Seal and guide the rod of a small hydraulic damper where it leaves the cylinder. Heights are from the cylinder's end face, up being outward.

- Rod: 10 mm, ground, with 36 mm of stroke.
- Cylinder: 32 mm outside; thread M28 × 1, 6.5 mm deep; below it the 27 mm tap drill hole and a lead-in cone, then a smooth 26 mm bore from 9.4 mm below the face.
- An oil port 3 mm wide opens in that bore, up to 13 mm below the face, and must stay open.
- The piston rises to 15.6 mm below the face.
- Other parts pass close above: nothing higher than 2.3 mm.
- Pressure: 150 bar of mineral oil at up to 85 °C. Outside: dust and sweat.
- Stock seals to use: wiper 10 × 14 × 3, rod glide ring 10 × 14.9 × 2.2, O-ring with 2 mm cord, lined guide bush 10 × 12 × 8.

It must come apart for new seals. Quantity: 600 a year.

Three things must fit round the rod within 18 mm of height, so their order matters. The wiper sits outermost, flush with the top. The glide ring comes next. The guide bush lies innermost, where the oil lubricates it.

I turn the gland from 7075, with guide seat, grooves and thread in one chucking, so that they run true to each other. The flange is 2 mm thick and seats on the cylinder's end. The M28 × 1 thread carries 15 MPa × 452 mm² = 6.8 kN. With about 4.5 mm engaged, that is some 36 MPa in shear, which 7075 bears easily.

The O-ring groove lies below the thread, in a land 25.95 mm across. The last 1.4 mm narrows to 20 mm, which leaves a 3 mm wide ring of space in front of the oil port. The nose ends 14.5 mm down, clear of the piston.

The bore is 10.2 mm, so only the bush and the seals touch the rod. Two 2.5 mm holes in the flange take a pin spanner.

The part in CadQuery (millimetres):

```python
"""Gland. From outside in: wiper, rod seal, and the guide bush, which runs in the oil."""

import cadquery as cq

EDGE = 0.4  # lead-in of bores and shaft ends
BORE, ROD_D = 25, 10
BARREL_D = 32
GLAND_THREAD = 28
FINE_PITCH = 1
RING_DEPTH, RING_WIDTH = 1.6, 2.7  # groove for the gland's O-ring of 2 mm cord
GLIDE_DEPTH = 2.45
GLIDE_WIDTH = 2.2
GLAND_FLANGE, GLAND_THREAD_END, GLAND_LAND, GLAND_NOSE, GLAND_NOSE_D = 2, -6, -13.1, -14.5, 20
GLAND_RING_Z, ROD_RING_Z, GLAND_KEY_R, GLAND_BORE = -10.95, -3.4, 10.5, 10.2
WIPER_D, WIPER_WIDTH, GUIDE_D, GUIDE_LENGTH = 14, 3, 12, 8
MOUTH_D = BORE + 1


def turned(points):
    """Revolves a half section about Z: (r, z) corners."""
    return cq.Workplane("XZ").polyline(points).close().revolve(360, (0, 0, 0), (0, 1, 0))


def groove(z, width, d, to):
    """The ring to cut for a square groove about Z, centred on z, from diameter d to diameter to."""
    corners = [(d / 2, z - width / 2), (to / 2, z - width / 2), (to / 2, z + width / 2), (d / 2, z + width / 2)]
    return turned(corners)


def relief(thread, pitch, shoulder, way):
    """The groove that a thread ends in, on that side of its shoulder: z, width, root, outside."""
    width = max(1.5 * pitch, 1)
    return shoulder + way * width / 2, width, thread - 1.4 * pitch, thread + 0.1


def screw_outside(thread, length, head_d, head):
    """A flat-headed screw from its tip; the head bears at z = 0."""
    return [(thread / 2 - 0.5, -length), (thread / 2, 0.5 - length), (thread / 2, 0), (head_d / 2, 0), (head_d / 2, head - EDGE), (head_d / 2 - EDGE, head)]


GLAND_OUTSIDE = [(GLAND_NOSE_D / 2, GLAND_NOSE), (GLAND_NOSE_D / 2, GLAND_LAND), (MOUTH_D / 2 - 0.025 - EDGE, GLAND_LAND), (MOUTH_D / 2 - 0.025, GLAND_LAND + EDGE),
                 (MOUTH_D / 2 - 0.025, GLAND_THREAD_END), *screw_outside(GLAND_THREAD, -GLAND_THREAD_END, BARREL_D, GLAND_FLANGE)]
WIPER_SEAT = [(WIPER_D / 2 + 0.3, GLAND_FLANGE), (WIPER_D / 2, GLAND_FLANGE - 0.3), (WIPER_D / 2, GLAND_FLANGE - WIPER_WIDTH), (GLAND_BORE / 2, GLAND_FLANGE - WIPER_WIDTH)]
GUIDE_SEAT = [(GLAND_BORE / 2, GLAND_NOSE + GUIDE_LENGTH), (GUIDE_D / 2, GLAND_NOSE + GUIDE_LENGTH), (GUIDE_D / 2, GLAND_NOSE + 0.6), (GUIDE_D / 2 + 0.3, GLAND_NOSE)]
GLAND_GROOVES = [relief(GLAND_THREAD, FINE_PITCH, 0, -1), (GLAND_RING_Z, RING_WIDTH, MOUTH_D - 2 * RING_DEPTH, MOUTH_D + 1)]
ROD_GROOVE = (ROD_RING_Z, GLIDE_WIDTH, ROD_D + 2 * GLIDE_DEPTH, GLAND_BORE - 0.4)
GLAND_KEY_HOLES = [(0, y) for y in (-GLAND_KEY_R, GLAND_KEY_R)]

gland = turned([*GLAND_OUTSIDE, *WIPER_SEAT, *GUIDE_SEAT])
for ring_groove in (*GLAND_GROOVES, ROD_GROOVE):
    gland = gland.cut(groove(*ring_groove))
gland = gland.faces(">Z").workplane(origin=(0, 0, 0)).pushPoints(GLAND_KEY_HOLES).hole(2.5, 3)

result = gland
```
